A work support on our welding lathe has a bridge that stands above a saddle plate on two legs. This is the leg.

Datum: the saddle's top face and its middle. The saddle is steel, 110 mm wide along the bed. The bridge is also 110 mm wide, reaches ±175 mm across the bed, and its underside is at 56 mm. M8 screws with 13 mm heads stand in the saddle at 134 and 242 mm from the middle; the inner ones are put in from the side, under the bridge.

One support may briefly carry a whole 150 kg workpiece. A piece landed by hoist can also shove the bridge across the bed with 1,500 N. Two legs a support and two supports a machine make 120 a year.

Weight hardly matters: half of 1,472 N on 110 × 15 mm is under 1 MPa. The sideways shove is the real case. Each leg takes 750 N and is built in at both ends, so the moment is 750 × 28 = 21 N·m and the stress about 5 MPa.

The leg is therefore sized for stiffness. It is a plain rectangle of 15 mm S235, 110 × 56 mm, laser-cut and welded to saddle and bridge. At 10 mm thick it would give 3.4 times as much.

It stands flush with the bridge's end, from 160 to 175 mm. That puts it between the two rows of screws, with 19.5 mm to the inner heads, so the side entrance under the bridge stays open. It needs no holes. It is painted with the welded saddle.

The model, in CadQuery:

```python
"""Saddle upright. Heights run from the floor, so the saddle's top face is at z = 476."""

import cadquery as cq

SADDLE_TOP = 476
SADDLE_W = 110
BRIDGE_HALF = 175
BRIDGE_Z = 532
UPRIGHT_T = 15

result = (
    cq.Workplane("XY", origin=(0, BRIDGE_HALF - UPRIGHT_T / 2, SADDLE_TOP))
    .box(SADDLE_W, UPRIGHT_T, BRIDGE_Z - SADDLE_TOP, centered=(True, True, False))
)
```
